The frame that holds a filter mat, a fan and a hinged cover in a cabinet wall. Datum: cut-out centre and the panel's outer face.
- Panel: cut-out 224 x 224, sheet 1 to 2.5 mm, pushed in from outside without tools; optional 4.5 mm holes on a 234 square. A foam seal pushes back with 100 N.
- Mat: 221 x 221 x 12, loaded from the front. Four nicks a side, 10.4 wide and 4.2 deep, 35 and 85 each way from the middle, clear the pockets of the hooks. Water from it must drain outside.
- Fan, 1.5 kg: its 2 mm flange, with 0.4 ramps, seats 35.5 behind the panel; its 190 mm spigot reaches forward. Eight keyholes (8.5, slots 4) lie on radius 101, at 31 and 59 degrees of each quarter. It twists 5 degrees and fits in four positions. Its lever locks on a tooth 96.9 by 58.3 from the axis.
- Cover, a louvred grille: clips 5.5 wide at ±96.25 grip a 4.5 bar, 121.7 below centre and 8.6 in front. Latch hooks catch a 21.6 bar, lower edge 120.5 up, rear face 8.2 in front. A hood 210 wide passes over the frame's top edge, 125.5 up, and ends 0.5 in front of the panel. The cover opens 90 degrees: its teeth swing behind the hinge bar, and its heel stops on the frame, 3 in front of the panel.
- V-0; 100,000 a year.

Snaps on every side and a watertight tray point to one injection moulding in PC-ABS, with a slide for each side.

Sixteen hooks hold the panel, each with about 100 / 16 = 6 N from the foam. Their 20 mm arms run along the outside of the tray, whose wall steps in round them and stays unbroken. Each barb has four steps for the range of sheet. The last reaches 2.05 mm past the cut edge.

The body is 223.4 mm square, 0.3 mm clear a side. Screw pads and a lower lip rest on the panel and limit the squeeze of the foam.

The mat lies on a ledge and 12 fins, inside a drip rim that is open at the bottom.

Eight studs with 7.5 mm heads and 3.1 mm necks take the fan. It rests on four pads 0.3 mm proud, and the ramps lift the back wall between them by 0.1 mm, so the fan does not rattle. Four teeth lock it, one for each quarter turn.

Eighteen lugs carry the cover's bar.

The model, in CadQuery:

```python
"""Filter box."""

import cadquery as cq
from math import cos, radians, sin, tan

FACE = 255
CORNER_R = 4
WALL, RIB, DRAFT, RIB_DRAFT, PLAY = 2, 1.3, 1, 0.6, 0.3
SKIRT = -4.7
RIDGE = 113.5
BACK = -11
GROOVES = [(RIDGE, 101.5, -11.5), (96.5, 82, -9), (77.5, 65, -9), (61, 49.5, -9),
           (45.5, 35.5, -9), (32, 23, -9), (19.5, 10.8, -9), (7.2, 1.8, -9)]
HOOD_W = 210
HINGE_X = 110
HINGE_Z = -8.6
HINGE_D = 4.5
HINGE_LUG = 2.5
STOP_W = 240
STOP_Z = -3
CLIP_X, CLIP_W = 96.25, 5.5  # behind the outer louvres, clear of the heads of the fixing screws
CLIP_LUGS = [CLIP_X + s * (CLIP_W / 2 + PLAY + HINGE_LUG / 2) for s in (1, -1)]
LUGS = sorted(s * x for x in (HINGE_X - HINGE_LUG / 2, *CLIP_LUGS, *(wall - 5.5 for _, wall, _ in GROOVES[1:-1])) for s in (1, -1))
BADGE_W = 21.6
LUG_X = 7.9
CATCH_Y = 120.5
CATCH_Z = -8.2
CUTOUT, SCREW_PITCH, SCREW_HOLE = 224, 234, 4.5  # trade cut-out 224 x 224, holes 234 apart
NECK, TUB, TUB_KNEE, TUB_END, TUB_DEPTH = CUTOUT - 2 * PLAY, 215, 21, 203, 35.5
FLANGE, FLANGE_Z, SCREW_PAD, RIM_H, FIN_ANGLES = 249, -4, 10, 2, (-18, 0, 18)
HOOK_Y = (35, 85)  # four hooks a side; on the hinge side they lie between the lugs, inside the clips
HOOK_W, HOOK_L, HOOK_TOP, HOOK_SKEW, HOOK_POST, SLIT = 6, 20, 17, 4, 3, 1
LIP_GAP, SILL = HOOK_W + 2 * SLIT + PLAY, 0.8
HOOK_BACK = [(-1.6, HOOK_TOP), (-1.8, PLAY)]  # its inner face, from the cut-out's edge
HOOK_REACH = {1: 0.7, 1.5: 1.15, 2: 1.6, 2.5: 2.05}  # sheet: how far its step reaches past the cut edge
SHEET_PLAY, HOOK_DIP = 0.25, 0.15  # room for paint, and what a barb dips for each mm that it is bent
HOOK_STEPS = [(reach, sheet + SHEET_PLAY + HOOK_DIP * reach) for sheet, reach in HOOK_REACH.items()]
GASKET_IN = 228.5
GASKET_R = 7.5
GASKET_W = 3.5
GASKET_Z = FLANGE_Z + WALL
MAT = 221
MAT_R = 1.5
MAT_SEAT = 3
GRILLE_HEEL = -FACE / 2 + (SKIRT - BACK) * tan(radians(DRAFT))
HINGE_Y = GRILLE_HEEL + STOP_Z - HINGE_Z + 0.05  # the open grille's heel lies flat on the flange's lip
TOOTH_Y = HINGE_Y - HINGE_D / 2 - 0.1
STUD_R = 101
STUD_ANGLES = (31, 59)
STUD_D, STUD_NECK, STUD_HEAD, RAMP, PRELOAD, PAD_W = 7.5, 3.1, 1.8, 0.4, 0.1, 16
DECK_Z = TUB_DEPTH - PLAY  # the fan rests on four pads; between them the box's back wall is a spring
HEAD_Z = TUB_DEPTH + WALL + RAMP - PRELOAD  # the ramps lift the studs against it
LEVER_X = 95
LEVER_T = 1.6
LOCK_Y, LOCK_L, LOCK_W, LOCK_H = 58, 4, 2.8, 2.5
RING_R = 95


def span(x0, x1, y0, y1, z=0):
    """A rectangle by its edges."""
    return cq.Workplane(origin=((x0 + x1) / 2, (y0 + y1) / 2, z)).rect(x1 - x0, y1 - y0)


def rounded(size, radius):
    """A square with round corners."""
    return cq.Sketch().rect(size, size).vertices().fillet(radius).reset()


def plate(size, radius, z, height):
    """A square plate with round corners."""
    return cq.Workplane(origin=(0, 0, z)).placeSketch(rounded(size, radius)).extrude(height)


def ruled_loft(*sections):
    """A loft with straight sides through sketches, each given with its height."""
    plans = [plan.moved(cq.Location(cq.Vector(0, 0, z))) for z, plan in sections]
    return cq.Workplane().placeSketch(*plans).loft(ruled=True)


def drafted(plan, z0, z1, draft=DRAFT):
    """Extrudes a plan from z0 to z1, narrowing by the mould's draft."""
    prism = plan.extrude(abs(z1 - z0), taper=draft)
    if z1 < z0:
        prism = prism.mirror("XY")
    return prism.translate((0, 0, z0))


def around(part, angles=(0, 90, 180, 270)):
    """Copies of a part, turned about the axis of the box."""
    ring, *others = [part.rotate((0, 0, 0), (0, 0, 1), angle) for angle in angles]
    for other in others:
        ring = ring.union(other)
    return ring


def screw_discs(diameter, height):
    """A disc at each of the four fixing screws."""
    return cq.Workplane().rarray(SCREW_PITCH, SCREW_PITCH, 2, 2).circle(diameter / 2).extrude(height)


def neck_corners(inset):
    """The outline of the box where it passes the panel, so far inside; it steps in behind each hook's barb."""
    edge, floor, half = NECK / 2 - inset, TUB / 2 - inset, HOOK_W / 2 + SLIT + inset
    pockets = [(x, y + dy) for y in sorted(s * y for y in HOOK_Y for s in (1, -1))
               for x, dy in ((edge, -half), (floor, -half), (floor, half), (edge, half))]
    return [cq.Vector(x * c - y * s, x * s + y * c, 0)
            for c, s in ((1, 0), (0, 1), (-1, 0), (0, -1)) for x, y in pockets + [(edge, edge)]]


def tub(inset):
    """The closed tray of the filter box, so far inside its outer faces: a neck round the mat, a ledge behind it, and a taper."""
    knee = TUB - 2 * (TUB_KNEE - FLANGE_Z) * tan(radians(RIB_DRAFT))
    tray = ruled_loft(*[
        (z, rounded(size - 2 * inset, CORNER_R - inset))
        for z, size in ((FLANGE_Z, TUB), (TUB_KNEE, knee), (DECK_Z - inset, TUB_END + inset / 2))
    ])
    outline = cq.Wire.makePolygon(neck_corners(inset), close=True)
    neck = rounded(NECK - 2 * inset, CORNER_R - inset).face(outline, mode="i")
    return tray.union(drafted(cq.Workplane().placeSketch(neck), FLANGE_Z, MAT_SEAT + WALL - inset, RIB_DRAFT))


HOOK_WAY = cq.Vector(-sin(radians(HOOK_SKEW)), -cos(radians(HOOK_SKEW)), 0)


def hook_prism(points, start, end):
    """An outline in the XZ plane, extruded along the skewed way of the hooks."""
    outline = cq.Wire.makePolygon([cq.Vector(x, 0, z) for x, z in points], close=True)
    prism = cq.Solid.extrudeLinear(outline, [], HOOK_WAY.multiply(end - start))
    return cq.Workplane(obj=prism.moved(cq.Location(HOOK_WAY.multiply(start))))


def hook_row():
    """The hooks of one side. Their arms run along the outside of the unbroken wall"""
    nose, slit = (-0.7, HOOK_TOP), MAT_SEAT + WALL + SLIT
    stairs = [(x, z) for (inner, _), (outer, z) in zip([(0, 0), *HOOK_STEPS], HOOK_STEPS) for x in (inner, outer)]
    tip, top = stairs[-1]
    arm = hook_prism([*HOOK_BACK, (1.3, PLAY), nose], 0, HOOK_L + 1)
    arm = arm.cut(span(-FACE, FACE, -FACE, FACE).extrude(slit))
    # barbs, with a step for each sheet
    barb = hook_prism([*HOOK_BACK, (0, PLAY), *stairs, (tip, top + 0.6), nose], -HOOK_W / 2, HOOK_W / 2)
    hook = arm.union(barb)
    near, far = [hook.translate((CUTOUT / 2, y, 0)) for y in HOOK_Y]
    row = near.union(far)
    return row.union(row.mirror("XZ"))


def clip_windows():
    """The room behind the round stretches of the hinge bar, open through the flange outside the gasket."""
    plan = span(CLIP_X - CLIP_W / 2 - 0.55, CLIP_X + CLIP_W / 2 + 0.55,
                HINGE_Y - HINGE_D / 2 - 0.4, HINGE_Y + HINGE_D / 2 + 0.2)
    window = drafted(plan, 0, HINGE_Z)
    return window.union(window.mirror("YZ"))


def stud_windows():
    """The room under the heads of the studs, open to the inside of the box."""
    width = (STUD_D + 0.5 - STUD_NECK) / 2
    shift = (STUD_NECK + width) / 2
    plan = cq.Workplane().pushPoints([(STUD_R - shift, 0), (STUD_R + shift, 0)]).rect(width, STUD_D)
    return around(around(drafted(plan, DECK_Z - WALL, HEAD_Z), STUD_ANGLES))


def gasket_edge(out):
    """The size and corner radius of the square so far outside the gasket's inner edge."""
    return GASKET_IN + 2 * out, GASKET_R + out


rim, swing = MAT / 2 + RIB, HINGE_Y + HINGE_D / 2 + PLAY
lower_hooks = [s * x for x in HOOK_Y for s in (1, -1)]

# carries a hook, and leads the box into the cut-out
post_sections = []
for z, reach in ((MAT_SEAT + 1, NECK / 2 - 0.15), (HOOK_TOP, NECK / 2 - PLAY), (TUB_KNEE, TUB / 2 - 0.5)):
    half = HOOK_POST / 2 - z * tan(radians(RIB_DRAFT))
    root = TUB / 2 - 1
    post_sections.append((z, cq.Sketch().push([((root + reach) / 2, 0)]).rect(reach - root, 2 * half)))
post = ruled_loft(*post_sections)

# fins that carry the mat
fin = drafted(span(RING_R + 2, FACE, -0.9, 0.9), DECK_Z - 1, MAT_SEAT, RIB_DRAFT)
fins = around(around(fin, FIN_ANGLES)).intersect(tub(WALL / 2))

# flange; its back has draft for the slides
flange = ruled_loft(*[
    (z, rounded(size, CORNER_R - 1))
    for z, size in ((FLANGE_Z, FLANGE), (GASKET_Z - 0.1, FLANGE), (GASKET_Z + 0.1, TUB - 1))
])
box = flange.union(tub(0)).cut(tub(WALL)).union(fins)

# room for the grille's hood
box = box.cut(span(-HOOD_W / 2 - 1, HOOD_W / 2 + 1, FLANGE / 2 - 1, FACE, FLANGE_Z).extrude(WALL))

# and for its teeth and heel
box = box.cut(
    span(-FACE, FACE, -FACE, swing, STOP_Z).extrude(FLANGE_Z - STOP_Z)
    .cut(screw_discs(SCREW_PAD, FLANGE_Z))
)

# the screw pads and the lip that stops the open grille lie on the panel, and limit the gasket's squeeze
lip = (
    plate(FLANGE, CORNER_R - 1, 0, STOP_Z)
    .union(span(-STOP_W / 2, STOP_W / 2, -FACE / 2, 0).extrude(STOP_Z))
    .cut(span(-FACE, FACE, -SCREW_PITCH / 2, FACE).extrude(STOP_Z))
    .union(screw_discs(SCREW_PAD, STOP_Z))
    .cut(plate(*gasket_edge(GASKET_W + PLAY), 0, STOP_Z))
    # a sill fills the undercut between the lip and the arms of the lower hooks
    .union(span(-HOOK_Y[-1], HOOK_Y[-1], -NECK / 2 - SILL, 1 - NECK / 2).extrude(STOP_Z))
)
for x in lower_hooks:
    lip = lip.cut(span(x - LIP_GAP / 2, x + LIP_GAP / 2, -FACE, 0).extrude(STOP_Z))
box = box.union(lip)

# the slide for their barbs passes through the lip, outside the gasket
for x in lower_hooks:
    box = box.cut(span(x - LIP_GAP / 2, x + LIP_GAP / 2, -FACE, swing).extrude(STOP_Z))

# drip rim round the mat, open below where the tray drains to the outside
box = box.union(
    plate(2 * rim, MAT_R + RIB, FLANGE_Z, -RIM_H)
    .cut(plate(MAT, MAT_R, FLANGE_Z, -RIM_H))
    .cut(span(-FACE, FACE, -FACE, CORNER_R - MAT / 2, FLANGE_Z).extrude(-RIM_H))
)
box = box.cut(screw_discs(SCREW_HOLE, BACK))

for y in HOOK_Y:
    for s in (1, -1):
        box = box.union(around(post.translate((0, s * (y - HOOK_L - HOOK_POST / 2), 0))))
box = box.union(around(hook_row()))

# pads for the fan
pad = span(RING_R, TUB_END / 2 - 1, -PAD_W / 2, PAD_W / 2, DECK_Z).extrude(TUB_DEPTH - DECK_Z)
box = box.union(around(pad))
box = box.cut(cq.Workplane().circle(RING_R + PLAY).extrude(FACE))

# bayonet studs
stud = drafted(cq.Workplane(origin=(STUD_R, 0, 0)).circle(STUD_D / 2), DECK_Z, HEAD_Z + STUD_HEAD)
box = box.union(around(around(stud, STUD_ANGLES))).cut(stud_windows())

# a tooth for the fan's lever in each quarter turn
lock_x, lock_y = LEVER_X + LEVER_T + PLAY, LOCK_Y + PLAY
tooth = drafted(span(lock_x, lock_x + LOCK_W, lock_y, lock_y + LOCK_L), DECK_Z, TUB_DEPTH + LOCK_H)
box = box.union(around(tooth))

# hinge lugs, which also tie the lip to the flange
lug_end = -rim - 1.5
lugs = cq.Workplane().pushPoints([(x, (TOOTH_Y + lug_end) / 2) for x in LUGS]).rect(HINGE_LUG, lug_end - TOOTH_Y)
box = box.union(drafted(lugs, STOP_Z, HINGE_Z, RIB_DRAFT))

# hinge bar; but for the clips' stretches one quarter is square, where core and slide meet
box = box.union(span(-LUGS[-1], LUGS[-1], HINGE_Y, HINGE_Y + HINGE_D / 2, HINGE_Z).extrude(HINGE_D / 2))
box = box.cut(clip_windows())
box = box.union(
    cq.Workplane("YZ", origin=(PLAY - HINGE_X, HINGE_Y, HINGE_Z))
    .circle(HINGE_D / 2)
    .extrude(2 * (HINGE_X - PLAY))
)

# catch: the shut grille rests on its post, the hooks lie behind its bar
outer, inner = LUG_X - PLAY, LUG_X - PLAY - WALL
foot, notch, head = rim + 1.5, CATCH_Y - 0.2, CATCH_Y + WALL + 0.2
catch = cq.Workplane().polyline([
    (-outer, foot), (-inner, foot), (-inner, notch), (inner, notch),
    (inner, foot), (outer, foot), (outer, head), (-outer, head),
]).close()
box = box.union(drafted(catch, FLANGE_Z, BACK))
box = box.union(span(-BADGE_W / 2, BADGE_W / 2, CATCH_Y, CATCH_Y + WALL, CATCH_Z).extrude(-WALL))

result = box
```
